Upper body of a drone's detachable left outer wing; a separate panel closes it from below. Datum: x from the aircraft's centre, y aft from its nose, z from the wing's chord plane, mm.
- Root at x 370: section y 298 to 503, 28 thick.
- Joining tube: 17.9 diameter at y 362, from x 247 to 440, at z 4 at the joint, x 367. From there the wing rises outward by 0.8°, while tube, latch and pin stay level, so the tube's outer end lies at z 3. Wing spar: 10 diameter, same y, z 3, x 375 to 900.
- Latch leaf at y 333 to x 432; its 18 × 11 button at x 400 is pressed from above. Locating pin at y 452; plug at y 396.
- Aileron hinge on the top surface, from x 570, y 451 to x 1020, y 427. Its servo, about 30 × 30 × 10, lies near x 640, y 394.
- A position lamp, 30 × 20, near the tip.
- The wing must give about 0.13 m² at 17 m/s and carry 50 N in gusts.
- Packed length with joining tube under 1,100.
- 500 a year.

The spar carries the bending, so the body can be moulded foam, split at the chord plane: spar and latch are then laid in from below before the panel closes it.

The chord tapers from 205 mm to 116 mm at x 1060, and the tip rounds off at x 1197. That gives the area and packs at 950 mm with the joining tube. Thickness falls from 28 to 15 mm over the same length, which keeps depth over the spar. The trailing edge is 3 mm, so that beads fill it.

Cells lighten the inside under a 3.8 mm skin. Ribs 8 mm wide at x 520, 740 and 870 remain between them and support the skin. Grooves for the tubes are open downward.

The lamp gets a flat seat at x 1045, with a channel for its leads. An oval hole over the latch has 0.5 mm play round the button. The hinge edge has a recess 0.3 mm deep for tape.

The part in CadQuery (millimetres):

```python
"""Wing left, on the brief's datum. WING_Z, SPAR_Z, DUCT_Z and FITTING_Z are heights above the aircraft's belly; at the joint the chord plane lies at 120 there."""

import math
import cadquery as cq

ALL = (-1500, 1500)
SNUG = 0.1
SKIN = 3.8
WING_Z, CAMBER, DIHEDRAL = 120, 0.02, 0.8
EDGE = 3  # trailing edge that bead foam can fill
JOINT_X = 367
RIB = 3
JOINT_FOIL = (298, 503, 28)
OUTER_WING = [(JOINT_X + RIB, *JOINT_FOIL), (560, 304, 494, 24), (760, 313, 481, 21), (930, 325, 467, 18), (1060, 339, 455, 15), (1140, 354, 444, 11), (1180, 373, 434, 8), (1197, 397, 420, 4)]
SPAR_Y = 362
SPAR_Z = 124
JOINER_D, JOINER_X = 17.9, (247, 440)
OUTER_SPAR_D, OUTER_SPAR_X, OUTER_SPAR_Z = 10, (375, 900), 3
DUCT_Z = (118, 128)
WING_PIN_Y = 452
LATCH_Y = 333
FITTING_Z = WING_Z + 3
LATCH_BUTTON_X = 400
LATCH_END = 432
WING_PIN_X = (JOINT_X - 14, JOINT_X + 10)
AILERON_X, AILERON_Y = (570, 1020), (451, 427)  # ends of the hinge line
TAPE_SUNK = 0.3
TAPE_SLOPE = 7
HINGE_GAP = 0.4
ARM = 14
HORN_X, HORN_Z, AILERON_ROD = 85, -19, 60
SERVO_BAY = ((-31, -2), (-15, 29))
LAMP = (1045, 410, 6.5)
DOME_SIZE = (15, 10, 15)
GATE_POCKET = (0.8, 2, 0.6)  # half axes and depth: room at the edge of the lamp's seat for the stub of the dome's gate
WING_RIBS = (520, 740, 870)
PANEL = [(360, 312), (760, 326), (1058, 350), (1058, 415), (1000, 416), (700, 428), (360, 438)]


def span(half, mid=0):
    return mid - half, mid + half


def block(x, y, z):
    return cq.Workplane(origin=(x[0], y[0], z[0])).box(x[1] - x[0], y[1] - y[0], z[1] - z[0], centered=False)


def prism(z, corners):
    """A polygon in x and y, extruded along z."""
    return cq.Workplane(origin=(0, 0, z[0])).polyline(corners).close().extrude(z[1] - z[0])


def groove(x, y, z, d, floor):
    """Room for a spanwise tube or pin, open down to the given floor."""
    tube = cq.Workplane("YZ", origin=(x[0], y, z)).circle(d / 2).extrude(x[1] - x[0])
    return tube.union(block(x, span(d / 2, y), (floor, z)))


def row_at(rows, knots, s):
    """The row at s, on curves through the given rows that never overshoot them."""
    rates = [[(v - u) / (t1 - t0) for u, v in zip(a, b)] for a, b, t0, t1 in zip(rows, rows[1:], knots, knots[1:])]
    slopes = [rates[0], *([2 * p * q / (p + q) if p * q > 0 else 0 for p, q in zip(a, b)] for a, b in zip(rates, rates[1:])), rates[-1]]
    k = min(max(sum(t <= s for t in knots) - 1, 0), len(rows) - 2)
    h = knots[k + 1] - knots[k]
    t = (s - knots[k]) / h
    return [(1 + 2 * t) * (1 - t) ** 2 * a + t * (1 - t) ** 2 * h * p + t * t * (3 - 2 * t) * b + t * t * (t - 1) * h * q
            for a, b, p, q in zip(rows[k], rows[k + 1], slopes[k], slopes[k + 1])]


def station(rows, at):
    return row_at(rows, [r[0] for r in rows], at)


def faired(rows, count):
    """Rows that lie closer toward both ends, where the outline turns most."""
    knots = [0]
    for a, b in zip(rows, rows[1:]):
        knots.append(knots[-1] + math.hypot(b[0] - a[0], max(abs(v - u) for u, v in zip(a[1:4], b[1:4]))))
    return [row_at(rows, knots, knots[-1] * (1 - math.cos(math.pi * k / (count - 1))) / 2) for k in range(count)]


def foil_height(s, chord, thick, side):
    """NACA four-digit section with a blunt trailing edge."""
    half = 5 * thick * (0.2969 * s ** 0.5 - 0.126 * s - 0.3516 * s ** 2 + 0.2843 * s ** 3 - 0.1036 * s ** 4) + EDGE / 2 * s * s
    return CAMBER * chord * (s * (0.8 - s) / 0.16 if s < 0.4 else (1 - s) * (s + 0.2) / 0.36) + side * half


def foil(at, nose, tail, thick):
    points = []
    for k in range(-12, 13):
        s = 1 - math.cos(k * math.pi / 24)
        y, h = nose + s * (tail - nose), foil_height(s, tail - nose, thick, math.copysign(1, k))
        points.append(cq.Vector(at + h * math.tan(math.radians(DIHEDRAL)), y, h))
    return cq.Wire.assembleEdges([cq.Edge.makeSpline(points, parameters=list(range(25))), cq.Edge.makeLine(points[-1], points[0])])


def wing_top(x, y):
    _, nose, tail, thick = station(OUTER_WING, x)
    return cq.Vector(x, y, foil_height((y - nose) / (tail - nose), tail - nose, thick, 1))


WING = cq.Location((JOINT_X, 0, WING_Z)) * cq.Location((0, 0, 0), (0, 1, 0), -DIHEDRAL) * cq.Location((-JOINT_X, 0, 0))
HINGE_ENDS = [wing_top(x, y) for x, y in zip(AILERON_X, AILERON_Y)]
HINGE_WAY = HINGE_ENDS[1] - HINGE_ENDS[0]
HINGE = cq.Location(cq.Plane(HINGE_ENDS[0], HINGE_WAY, HINGE_WAY.cross(cq.Vector(0, 1, 0))))
TAPE = HINGE * cq.Location((0, 0, 0), (1, 0, 0), -TAPE_SLOPE)
WING_SERVO = HINGE * cq.Location((HORN_X, -AILERON_ROD, HORN_Z + ARM))


def wing_outside(skin):
    aileron = block((-1, HINGE_WAY.Length + 1), (-HINGE_GAP, 80), span(30))
    tape = block((0, HINGE_WAY.Length), span(8), (-TAPE_SUNK, 3))
    # flat seat of the lamp
    seat = cq.Workplane(origin=LAMP).ellipse(DOME_SIZE[1] + 0.2, DOME_SIZE[0] + 0.2).extrude(10)
    gate = (
        cq.Workplane(origin=(LAMP[0] + DOME_SIZE[1] + 0.2, LAMP[1], LAMP[2] - GATE_POCKET[2]))
        .ellipse(*GATE_POCKET[:2])
        .extrude(10)
    )
    return (
        cq.Workplane(obj=skin)
        .cut(aileron.val().moved(HINGE))
        .cut(tape.val().moved(TAPE))
        .cut(seat)
        .cut(gate)
    )


def wing_rooms(skin):
    """Cells between ribs, and the seats of spar, latch, plug and servo."""
    rooms = prism((0, 30), [(360, 376), (990, 373), (990, 410), (700, 424), (360, 432)])
    rooms = rooms.union(prism((0, 30), [(446, 322), (760, 332), (900, 342), (900, 352), (446, 352)]))
    for x in WING_RIBS:
        rooms = rooms.cut(block(span(4, x), ALL, ALL))
    rooms = rooms.intersect(cq.Workplane(obj=skin.moved(cq.Location((-2, 0, -SKIN)))))

    rooms = (
        rooms
        .union(prism((0, 3.2), [(400, 393), (1000, 393), (LAMP[0], LAMP[1] - 8), (LAMP[0], LAMP[1] - 1), (1000, 400), (400, 400)]))
        .union(cq.Workplane(origin=(LAMP[0], LAMP[1] - 4.5, 0)).circle(9 / 2).extrude(10))
        .union(groove(OUTER_SPAR_X, SPAR_Y, OUTER_SPAR_Z, OUTER_SPAR_D + SNUG, 0))
    )
    for room in (block(*SERVO_BAY, (-20, 6)), block((-2, 4), span(12), (-20, 6))):
        rooms = rooms.union(room.val().moved(WING_SERVO))
    for room in (
        groove((JOINT_X, JOINER_X[1]), SPAR_Y, SPAR_Z, JOINER_D + SNUG, WING_Z),
        groove((JOINT_X, WING_PIN_X[1]), WING_PIN_Y, FITTING_Z, 4 + SNUG, WING_Z - 10),
        block((JOINT_X, LATCH_END), span(7, LATCH_Y), (WING_Z, DUCT_Z[1])),
        latch_button(0.5, 25),
    ):
        rooms = rooms.union(room.val().moved(WING.inverse))
    return rooms


def make_wing_left():
    skin = cq.Solid.makeLoft([foil(*r) for r in faired(OUTER_WING, 22)])
    return wing_outside(skin).cut(prism((-30, 0), PANEL)).cut(wing_rooms(skin))


def latch_button(play, high):
    return cq.Workplane(origin=(LATCH_BUTTON_X, LATCH_Y, FITTING_Z)).ellipse(9 + play, 5.5 + play).extrude(high)


result = make_wing_left()
```
